This part holds a drive wheel on its shaft. The wheel's aluminium hub has a 20 mm bore with a 6 mm keyway that reaches 12.8 mm from the centre, and an end face 39 mm across. The shaft ends 0.5 mm inside that face and has an M8 thread. A hexagon-head M8 × 20 bolt, tightened to about 16 kN, must clamp the hub through your part and stay tight while the wheel turns both ways. A plastic cover stands 14 mm out from the hub's face, and the bolt's head takes 5.3 of that. Fitters remove it at each tyre change. Yearly need: 400.

The bolt's head pulls at a mean radius of about 5.5 mm, and the hub supports only from 10 mm outward, so the washer has to bridge the bore. Across a diameter the bending is 16 000/π × (10 − 5.5) = 23 N m, over 30 − 9 = 21 mm of metal. At 5 mm thick the section carries that, fully plastic, at 175 MPa, below the 235 of S235. At 3 mm it would need 485: the washer would dish and the bolt lose its tension.

A diameter of 30 mm covers the keyway and lays about 376 mm² on the hub, a mean of 43 MPa. The force isn't spread evenly, though: it gathers at the bore's edge. If only the first 2 mm there carry it, about 126 mm², the aluminium sees 127 MPa, well below the 240 or so at which 6061-T6 yields. The lever then grows from 4.5 to 5.5 mm and the washer needs 213 MPa, still below 235. With the head on top it stands 10.3 mm out, clear of the cover.

It is a plain disc with a 9 mm hole, laser-cut, tumbled to take off the burr, and zinc plated.

The model, in FreeCAD:

```python
"""End washer."""

import FreeCAD as App
import Part
from FreeCAD import Vector

CLEAR = {3: 3.4, 4: 4.5, 5: 5.5, 6: 6.6, 8: 9}  # clearance holes, ISO 273 medium
WASHER_D, WASHER_T = 30, 5


def rod(d, z0, z1):
    return Part.makeCylinder(d / 2, z1 - z0, Vector(0, 0, z0))


washer = rod(WASHER_D, 0, WASHER_T)
washer = washer.cut(rod(CLEAR[8], 0, WASHER_T))

result = washer
Part.show(result)
```
